Between the two battery packs of a spraying drone stands an upright nylon wall, 176 mm long and 45 mm high above the tray. Each pack weighs 1.9 kg, is 193 mm long and 66 mm high, starts 3 mm above the tray and stands 3 mm away from the wall. Straps draw it toward the wall. Design the cushion that fills this gap, so that vibration and a 1.5 g sideways jolt don't chafe the pack's soft cover. It stays on the wall when packs are changed, in a bay kept dry by a cover. 200 a year.

A jolt of 1.5 g makes the pack push with 1.9 × 9.81 × 1.5 = 28 N. Spread over most of the wall, that is only about 4 kPa, so plain foam sheet will do.

The pad is 3 mm thick, which fills the gap without forcing the pack outward. At 170 × 40 mm it stays 3 mm inside each end of the wall. Its height also fits between the pack's lower edge and the top of the wall, so no foam hangs free to be caught as a pack is lifted out.

It is laser-cut from sheet, which needs no die for 200 pieces. The corners are rounded to 4 mm, because a square corner is where a glued pad starts to peel.

CAD program (build123d, mm):

```python
"""Side pad."""

from math import radians, sin, tan
from build123d import *

Z = Vector(0, 0, 1)
BATTERY = (77, 193, 66)
BATTERY_X = 47
PAD_T = 3
DIVIDER = (2 * (BATTERY_X - PAD_T) - BATTERY[0], 176, 45)


def outline(points):
    """A flat face through corners (x, y) or (x, y, radius)."""
    corners, edges = [], []
    for before, here, after in zip(points[-1:] + points[:-1], points, points[1:] + points[:1]):
        p = Vector(*here[:2])
        a, b = ((Vector(*q[:2]) - p).normalized() for q in (before, after))
        r, half = (here[2] if len(here) > 2 else 0), radians(a.get_angle(b)) / 2
        corners.append((p + a * (r / tan(half)), p + (a + b).normalized() * (r / sin(half) - r), p + b * (r / tan(half)), r))
    for (start, middle, end, r), following in zip(corners, corners[1:] + corners[:1]):
        if r:
            edges.append(Edge.make_three_point_arc(start, middle, end))
        if (following[0] - end).length > 1e-6:
            edges.append(Edge.make_line(end, following[0]))
    return Face(Wire(edges))


def rectangle(x0, x1, y0, y1, r=0):
    return outline([(x0, y0, r), (x1, y0, r), (x1, y1, r), (x0, y1, r)])


def plan(face, z0, z1, mode=Mode.ADD):
    extrude(face.moved(Pos(Z=z0)), z1 - z0, dir=Z, mode=mode)


def case(size, r=3, z=0):
    plan(rectangle(-size[0] / 2, size[0] / 2, -size[1] / 2, size[1] / 2, r), z, z + size[2])


SIDE_PAD = (DIVIDER[1] - 6, DIVIDER[2] - 5, PAD_T)

with BuildPart() as pad:
    case(SIDE_PAD, 4)

result = pad.part
```
